For a quick-change gripper we need the half that stays on the robot, 300 a year. Its upper side meets an ISO 9409-1-31.5-4-M5 wrist: four ISO 14581 M5 countersunk screws on a 31.5 mm circle at 45° to the front, a 5 mm dowel on that circle at the front, and a Ø20 recess. Its lower face, the datum, meets a Ø42 housing with a 3 mm dowel at R16 at the back and air holes at R17.5, at 15° and 165°, counting the back as 90°. A pry slot in the housing's rim, at -55°, lies under a notch in the rim of this half. Through the middle rises a Ø7.96 stem ending at 5.8 mm, keyed by a 2.5 mm dowel at R6, 35°, and pulled up with 600 N by three 16 x 8.2 disc springs, 3.3 mm high together, under a Ø9.5 x 2.75 screw head. Two hoses arrive from behind on M3 barbs. Loads are 345 N downward and 59 N sideways, 70 mm below.

The springs need height, and the wrist's recess offers it. The plate is therefore only 5.2 mm thick, and a hollow Ø19.98 spigot, 4 mm high, holds the screw head and the top 0.6 mm of the springs inside the wrist. Its Ø16.4 room leaves 1.8 mm of wall.

A 2.5 mm web carries the springs. The lowest one bears at its Ø16 outer edge, next to the wall, so the web is hardly bent.

The M5 screws go in from below, in Ø10.5 countersinks, so their heads lie inside the plate and the housing can close on the parting face.

Two ears at the back give the M3 barbs a flat seat 17 mm behind the centre. Their holes lie at mid-thickness, with 1.1 mm of metal above and below, and meet 2 mm risers from the parting face.

It is 6061, turned from bar, with outline and holes milled, then black anodised.

CAD program (CadQuery, mm):

```python
"""Robot flange. Robot half of the coupling: ISO 9409-1-31.5-4-M5 above, the disc springs in its spigot, the air inlets behind."""

from math import cos, radians, sin, sqrt
import cadquery as cq

FRONT = -90
LOOSE = 0.1  # of the stem's key dowel in its hole
PIN_FIT = 0.02  # dowel holes are reamed so much under to hold, or over to locate
EDGE = 0.3
LEAD = 0.5
M2, M3, M4, M5, M10 = 2, 3, 4, 5, 10
CLEAR = {M2: 2.2, M3: 3.4, M5: 5.5}
KEY_D = 2.5
AIR_R, GRIP_ANGLE, RELEASE_ANGLE = 17.5, 15, 165
AIR_ANGLES = (GRIP_ANGLE, RELEASE_ANGLE)
AIR_D = 2
DOWEL_D = 3
DOWEL_R = 16
INDEX_ANGLE = 90
DOWEL_MOUTH = DOWEL_D + 2 * EDGE
LOCK_ANGLE = 125
STEM_D = 8
STUB_KEY_R = 6
WEB_T, DISC_ROOM_D = 2.5, 16.4
PLATE_D, PLATE_T, WRIST_D = 43.5, 5.2, 40
PLATE_CHAMFER = (PLATE_D - WRIST_D) / 2
NOTCH_ANGLE, NOTCH_Z, NOTCH_FLOOR_R, SCOOP_D = -55, 1.2, 21, 12
ISO_R = 15.75
ISO_DOWEL_D = 5
ISO_DOWEL_MOUTH = ISO_DOWEL_D + 2 * EDGE
ISO_COUNT, ISO_ANGLE, ISO_SPIGOT_D, ISO_SPIGOT_H = 4, FRONT + 45, 20, 4
ISO_SINK_D = 10.5  # ISO 15065: the heads lie below the coupling face
EAR_Y, EAR_CORNER, EAR_BLEND = 17, 2, 2.5
INLET_Z, INLET_TAP_DEPTH, INLET_DRILL_DEPTH = PLATE_T / 2, 4, 5.2  # M3
INLET_DEPTH = EAR_Y - AIR_R * sin(radians(GRIP_ANGLE)) + LEAD
RISER_H = INLET_Z + LEAD
THROAT_D = 1.5
PITCH = {M2: 0.4, M3: 0.5, M4: 0.7, M5: 0.8, M10: 1}
TAP_DRILL = {d: d - pitch for d, pitch in PITCH.items()}


def polar(r, angle, z=0, aside=0):
    """The point at a radius and an angle, moved aside along the tangent."""
    c, s = cos(radians(angle)), sin(radians(angle))
    return (r * c - aside * s, r * s + aside * c, z)


def half_section(*corners):
    """The sketch of a turned piece, from (diameter, height) corners."""
    return cq.Workplane("XZ").polyline([(d / 2, z) for d, z in corners]).close()


def rims(body, *corners):
    """The circular edges at these (diameter, height) corners."""
    return body.edges("%CIRCLE").filter(
        lambda e: any(abs(2 * e.radius() - d) + abs(e.Center().z - z) < 1e-4 for d, z in corners)
    )


def flange_outline():
    """The robot flange seen from above: round, with two ears at the back."""
    r = PLATE_D / 2
    # the blend's centre lies behind the ear and outside the round
    blend_y = EAR_Y + EAR_BLEND
    blend_x = sqrt((r + EAR_BLEND) ** 2 - blend_y**2)
    k = r / (r + EAR_BLEND)
    return (
        cq.Workplane("XY")
        .moveTo(-r, 0)
        .threePointArc((0, -r), (r, 0))
        .lineTo(r, EAR_Y - EAR_CORNER)
        .tangentArcPoint((r - EAR_CORNER, EAR_Y), relative=False)
        .lineTo(blend_x, EAR_Y)
        .tangentArcPoint((k * blend_x, k * blend_y), relative=False)
        .threePointArc((0, r), (-k * blend_x, k * blend_y))
        .tangentArcPoint((-blend_x, EAR_Y), relative=False)
        .lineTo(-r + EAR_CORNER, EAR_Y)
        .tangentArcPoint((-r, EAR_Y - EAR_CORNER), relative=False)
        .close()
    )


spigot, top = ISO_SPIGOT_D - PIN_FIT, PLATE_T + ISO_SPIGOT_H
rim = [(0, 0), (PLATE_D - 2 * LEAD, 0), (PLATE_D, LEAD), (PLATE_D, PLATE_T - PLATE_CHAMFER),
       (WRIST_D, PLATE_T), (0, PLATE_T)]

# workplanes to drill from
above = cq.Workplane("XY", origin=(0, 0, PLATE_T))
below = cq.Workplane(cq.Plane((0, 0, 0), (1, 0, 0), (0, 0, -1)))  # angles turn the other way here
behind = cq.Workplane("ZX", origin=(0, EAR_Y, 0))

flange = (
    half_section(*rim)
    .extrude(-PLATE_D)
    .mirror("YZ", union=True)
    .union(half_section(*rim).revolve(180, (0, 0, 0), (0, -1, 0)))
    .intersect(flange_outline().extrude(PLATE_T))
    .union(cq.Workplane("XY").circle(spigot / 2).extrude(top))
    .copyWorkplane(cq.Workplane("XY", origin=(0, 0, top)))
    .cboreHole(STEM_D, DISC_ROOM_D, top - WEB_T)
)
flange = rims(flange, (spigot, top)).chamfer(LEAD)
flange = rims(flange, (DISC_ROOM_D, top), (STEM_D, 0)).chamfer(EDGE)

flange = (
    flange.copyWorkplane(cq.Workplane("XY"))
    .pushPoints([polar(0, LOCK_ANGLE, WEB_T, -STUB_KEY_R)])
    .hole(KEY_D + LOOSE)
    .copyWorkplane(below)
    .polarArray(ISO_R, ISO_ANGLE, 360, ISO_COUNT)
    .cskHole(CLEAR[M5], ISO_SINK_D, 90, PLATE_T)
    .copyWorkplane(above)
    .pushPoints([polar(ISO_R, FRONT)])
    .cskHole(ISO_DOWEL_D - PIN_FIT, ISO_DOWEL_MOUTH, 90, PLATE_T)
    .copyWorkplane(below)
    .pushPoints([polar(DOWEL_R, -INDEX_ANGLE)])
    .cskHole(DOWEL_D + PIN_FIT, DOWEL_MOUTH, 90, PLATE_T)
    .pushPoints([polar(AIR_R, -a) for a in AIR_ANGLES])
    .hole(AIR_D, RISER_H)
)

# the seats of the two air inlets, facing back
inlets = [(INLET_Z, polar(AIR_R, a)[0]) for a in AIR_ANGLES]
flange = (
    flange.copyWorkplane(behind)
    .pushPoints(inlets)
    .hole(M3, INLET_TAP_DEPTH)
    .pushPoints(inlets)
    .hole(TAP_DRILL[M3], INLET_DRILL_DEPTH)
    .pushPoints(inlets)
    .hole(THROAT_D, INLET_DEPTH)
)

scoop = (
    cq.Workplane("XY", origin=polar(NOTCH_FLOOR_R + SCOOP_D / 2, NOTCH_ANGLE, NOTCH_Z))
    .circle(SCOOP_D / 2)
    .extrude(PLATE_T)
)
result = flange.cut(scoop)
```
